A drone's 4 kg battery lies on a flat tray and is strapped down. I need four small stops that keep it from sliding fore and aft, and that guide it in when someone drops it in place in a hurry.

Take z = 0 at the tray's top face. The pack's underside is at z = 2, on rubber strips, and its flat ends are 93 mm from the tray's centre. The stops go over the tray's own M4 × 12 button-head screws, 103 mm from the centre. Those heads are 7.6 mm across and 2.2 mm high, and each screw must still reach at least 9 mm below z = 0. There is 12 mm of free height above the pack to lift it out.

Reckon with 3 g in a hard landing. It gets wet and muddy. 800 a year.

Two stops share the landing load: 4 kg × 3 × 9.81 / 2 = 59 N each, which is little for a solid aluminium piece. Fit and handling decide the shape.

A round stop needs no alignment as its screw is tightened. At 19 mm diameter its side stands 93.5 mm from the tray's centre, so the pack has 0.5 mm of play at each end.

It is 10 mm high. The lower 7 mm is straight and overlaps the pack by 5 mm; the top 3 mm is a cone that leads the pack in. Lifting the pack 8 mm frees it, within the 12 mm.

The screw's head sits in an 8.5 mm counterbore on a 2 mm floor. It stays below the top, where it can't scratch the pack, and the screw still reaches 10 mm below the tray's face. The whole piece is turned from 6061-T6 bar, tumbled and anodised.

CAD program (CadQuery, mm):

```python
"""Battery stop."""

import cadquery as cq

CLEAR = {3: 3.4, 4: 4.5, 5: 5.5}  # clearance holes for M3, M4 and M5 screws
STOP_D, STOP_H, STOP_FLOOR, STOP_BORE = 19, 10, 2, 8.5  # the pack drops between four stops on the tray screws

STOP_OUTSIDE = [(STOP_D / 2 - 2, STOP_H), (STOP_D / 2, STOP_H - 3), (STOP_D / 2, 0)]

stop = (
    cq.Workplane("XZ")
    .polyline(STOP_OUTSIDE + [(0, 0), (0, STOP_H)])
    .close()
    .revolve(360, (0, 0, 0), (0, 1, 0))
    .faces(">Z")
    .workplane(origin=(0, 0, STOP_H))
    .cboreHole(CLEAR[4], STOP_BORE, STOP_H - STOP_FLOOR)
)

result = stop
```
